A bench stand needs at least 0.4 kg low in its three-lobed plastic base. Heights are from the base cover's crown, where the weight rests.

The cover is flat out to 32 mm towards each lobe, then falls at 14° after an 8 mm radius. Its towers, 9.4 to 9.6 mm across, meet slimmer bosses of the shell 68 mm out. The shell's roof is 12 mm up at 30 mm radius and falls at 16°. Its walls form three tips of 11.5 mm radius centred 76 mm out, waisted to 37.5. Three ribs of the shell, 22.5 to 31.5 mm out on the lobes' centre lines, end at height 8; the weight lifts the shell by them.

An M6 countersunk screw from below, pulling with 5 kN, clamps a spindle and a 40 mm disc on top. Its head must not touch the cover. The towers take a twist of 2 N m from the spindle. Damp may get in. 5,000 a year.

The room is a thin arched gap, and steel plate fills it well. A flat 8 mm plate would hit the roof 44 mm out and weigh under 0.38 kg, so the three lobes are bent down 14° along the cover. That carries them to 77 mm and brings the weight to an estimated 0.49 kg.

The blank is laser-cut from 8 mm S235, bent three times and zinc plated against damp. The inside bend radius is 8 mm, equal to the plate, which bends without cracking and matches the cover. The flat middle's top lies at height 8, under the shell's ribs.

Each lobe ends 21 mm wide, about 1 mm clear of the wall on each side. A 10 mm slot forks it round the tower, and there the twist leaves the plate, about 10 N per tower. The 6.6 mm centre hole is countersunk to 13.8 mm from below, so the screw's head lies just under the surface.

CAD program (FreeCAD, mm):

```python
"""Ballast."""

import math
import FreeCAD as App
import Part
from FreeCAD import Vector

LOBES = 3
PLATE_T, PLATE_WAIST_R, KNEE_R, BEND, BEND_R = 8, 35.5, 32, 14, 8
FORK_L, FORK_W, FORK_HOLLOW, FORK_DEPTH, FORK_PLAY, FORK_ROUND = 42, 21, 1.2, 13.5, 0.6, 2
BOLT_HOLE, COUNTERSINK_D = 6.6, 13.8
TOWER_D = 9.4
KNEE_W = 2 * (PLATE_WAIST_R - KNEE_R / 2) / math.sin(math.radians(180 / LOBES))

Y_AXIS, Z_AXIS = Vector(0, 1, 0), Vector(0, 0, 1)


def ballast_middle():
    """The flat hexagon between the three bends."""
    points = []
    for i in range(LOBES):
        turn = App.Rotation(Z_AXIS, i * 360 / LOBES)
        points.append(turn.multVec(Vector(KNEE_R, -KNEE_W / 2, 0)))
        points.append(turn.multVec(Vector(KNEE_R, KNEE_W / 2, 0)))
    return Part.Face(Part.makePolygon(points + points[:1]))


def ballast_fork():
    """One lobe, along x from the end of its bend."""
    slot_r = (TOWER_D + FORK_PLAY) / 2
    slot_x = FORK_L - FORK_DEPTH + slot_r
    root, tip = Vector(0, KNEE_W / 2, 0), Vector(FORK_L, FORK_W / 2, 0)
    chord = tip - root
    hollow = (root + tip) * 0.5 + Vector(chord.y, -chord.x, 0) * (FORK_HOLLOW / chord.Length)

    def across(p):
        return Vector(p.x, -p.y, p.z)

    mouth, slot_end = Vector(FORK_L, slot_r, 0), Vector(slot_x, slot_r, 0)
    outline = Part.Wire([
        Part.Arc(root, hollow, tip).toShape(),
        Part.LineSegment(tip, mouth).toShape(),
        Part.LineSegment(mouth, slot_end).toShape(),
        Part.Arc(slot_end, Vector(FORK_L - FORK_DEPTH, 0, 0), across(slot_end)).toShape(),
        Part.LineSegment(across(slot_end), across(mouth)).toShape(),
        Part.LineSegment(across(mouth), across(tip)).toShape(),
        Part.Arc(across(tip), across(hollow), across(root)).toShape(),
        Part.LineSegment(across(root), root).toShape(),
    ])
    fork = Part.Face(outline).extrude(Vector(0, 0, PLATE_T))
    corners = [
        e for e in fork.Edges
        if abs(e.CenterOfMass.x - FORK_L) < 0.01 and abs(e.CenterOfMass.z - PLATE_T / 2) < 0.01
    ]
    return fork.makeFillet(FORK_ROUND, corners)


knee = Vector(KNEE_R, 0, -BEND_R)
section = Part.Face(Part.makePolygon([
    Vector(KNEE_R, -KNEE_W / 2, 0),
    Vector(KNEE_R, KNEE_W / 2, 0),
    Vector(KNEE_R, KNEE_W / 2, PLATE_T),
    Vector(KNEE_R, -KNEE_W / 2, PLATE_T),
    Vector(KNEE_R, -KNEE_W / 2, 0),
]))
bend = section.revolve(knee, Y_AXIS, BEND)
fork = ballast_fork()
fork.translate(Vector(KNEE_R, 0, 0))
fork.rotate(knee, Y_AXIS, BEND)
lobe = bend.fuse(fork)

ballast = ballast_middle().extrude(Vector(0, 0, PLATE_T))
ballast = ballast.multiFuse([lobe.rotated(Vector(0, 0, 0), Z_AXIS, i * 360 / LOBES) for i in range(LOBES)])
ballast = ballast.removeSplitter()
ballast = ballast.cut(Part.makeCylinder(BOLT_HOLE / 2, PLATE_T + 2, Vector(0, 0, -1)))
ballast = ballast.cut(Part.makeCone(COUNTERSINK_D / 2, 0, COUNTERSINK_D / 2))

result = ballast
Part.show(result)
```
